An oil cooler is a brazed stack of 20 nested trays, which hold oil and coolant in turn. Design the tray that holds oil.

- Datum: middle of the tray, x lengthwise, in mm. Layers repeat every 2.8.
- Coolant trays nest above and below (a flat plate lies under the first): floor 106 x 72 outside, corners R12, walls 0.6 thick that flare by 12.4°.
- Oil enters the layer at (-37, 22) and leaves at (37, 3). Coolant crosses it, sealed off, at (37, -21) and (-37, -6). All ports are 11 wide.
- A folded fin of bare 3003 aluminium fills the middle: 48 x 65, 2.2 high, walls 1.5 apart.
- The tray below props this floor at (41, 25.5) and (-33.5, -25). Its collars, up to 17 wide, are brazed to this floor round both oil ports, and lead the oil through the coolant.
- Oil 3 bar, near 100 °C, possibly with the coolant side empty.
- 1,500,000 a year.

With 1.5 million a year, a drawn and pierced sheet tray is the obvious form. I use 3003 brazing sheet, whose cladding supplies the filler for fins, rims and ports in one furnace run.

The layer of 2.8 mm less the 2.2 mm fin leaves 0.6 mm for the sheet. Between fin walls that is ample: 0.3 x 1.5²/(2 x 0.6²) = 0.9 MPa.

The walls flare by 12.4°, since sin 12.4° = 0.6/2.8; nested trays then touch all round. The rim is 6 mm high, so neighbours overlap by 3.2 mm.

Round each coolant port a collar rises to the next tray and is brazed to it, which keeps the fluids apart. Its flanks slope at only 35°, so the sheet is drawn gently.

Beyond the fin, spans are wider and need a pressure test. Two dimples, at (35, 21) and (-41, -26), prop the next tray there. They stand 7.5 mm beside the props from below, which therefore meet flat floor.

The part in CadQuery (millimetres):

```python
"""Oil plate."""

import math
import cadquery as cq

COOLER_LENGTH, COOLER_WIDTH, COOLER_CORNER = 106, 72, 12
COOLER_SHEET = 0.6
COOLER_PITCH = 2.8
COOLER_RIM = 6
COOLER_PORT_D = 11
COOLER_COLLAR_R = 8.5
WATER_PORTS = [(37, -21), (-37, -6)]
OIL_PORTS = [(-37, 22), (37, 3)]  # in and out
OIL_DIMPLES, DIMPLE_R = [(35, 21), (-41, -26)], 1.5

sheet, bend = COOLER_SHEET, 2 * COOLER_SHEET
flare, slope = math.asin(sheet / COOLER_PITCH), math.radians(35)
shift, flank = sheet * math.tan(slope / 2), (COOLER_PITCH - sheet) / math.tan(slope)


def cooler_outline(grow=0):
    return (
        cq.Sketch()
        .rect(COOLER_LENGTH + 2 * grow, COOLER_WIDTH + 2 * grow)
        .vertices()
        .fillet(COOLER_CORNER + grow)
    )


def flared(outline, floor, edge):
    """A block that widens from its floor to the rim, with a rounded edge around the floor."""
    return (
        cq.Workplane("XY", origin=(0, 0, floor))
        .placeSketch(outline)
        .extrude(COOLER_RIM - floor, taper=-math.degrees(flare))
        .faces("<Z")
        .edges()
        .fillet(edge)
    )


def turned(at, top_r, top, top_bend, foot, foot_bend, outer_r, base):
    """A round boss with a sloping flank, rounded at its top and foot, on a disc that reaches down to base."""
    foot_r = top_r + flank
    top_reach, foot_reach = top_bend * math.tan(slope / 2), foot_bend * math.tan(slope / 2)
    along, down = math.cos(slope), math.sin(slope)
    return (
        cq.Workplane("XZ", origin=(*at, 0))
        .moveTo(0, top)
        .lineTo(top_r - top_reach, top)
        .tangentArcPoint((top_r + top_reach * along, top - top_reach * down), relative=False)
        .lineTo(foot_r - foot_reach * along, foot + foot_reach * down)
        .tangentArcPoint((foot_r + foot_reach, foot), relative=False)
        .lineTo(outer_r, foot)
        .lineTo(outer_r, base)
        .lineTo(0, base)
        .close()
        .revolve(360, (0, 0, 0), (0, 1, 0))
    )


# It nests in the one below. Collars lead the other fluid through it to the next tray; dimples prop that tray beyond the fin.
tray = flared(cooler_outline(), 0, bend + sheet)
tray = tray.cut(flared(cooler_outline((sheet - COOLER_PITCH) * math.tan(flare)), sheet, bend))
for places, top_r in ((WATER_PORTS, COOLER_COLLAR_R), (OIL_DIMPLES, DIMPLE_R)):
    outer_r = top_r + flank + 1
    for place in places:
        above = turned(place, top_r, COOLER_PITCH, bend + sheet, sheet, bend, outer_r, 0)
        beneath = turned(place, top_r - shift, COOLER_PITCH - sheet, bend, 0, bend + sheet, outer_r, -1)
        tray = tray.union(above).cut(beneath)

ports = (
    cq.Workplane("XY")
    .pushPoints(WATER_PORTS + OIL_PORTS)
    .circle(COOLER_PORT_D / 2)
    .extrude(COOLER_PITCH)
)

result = tray.cut(ports)
```
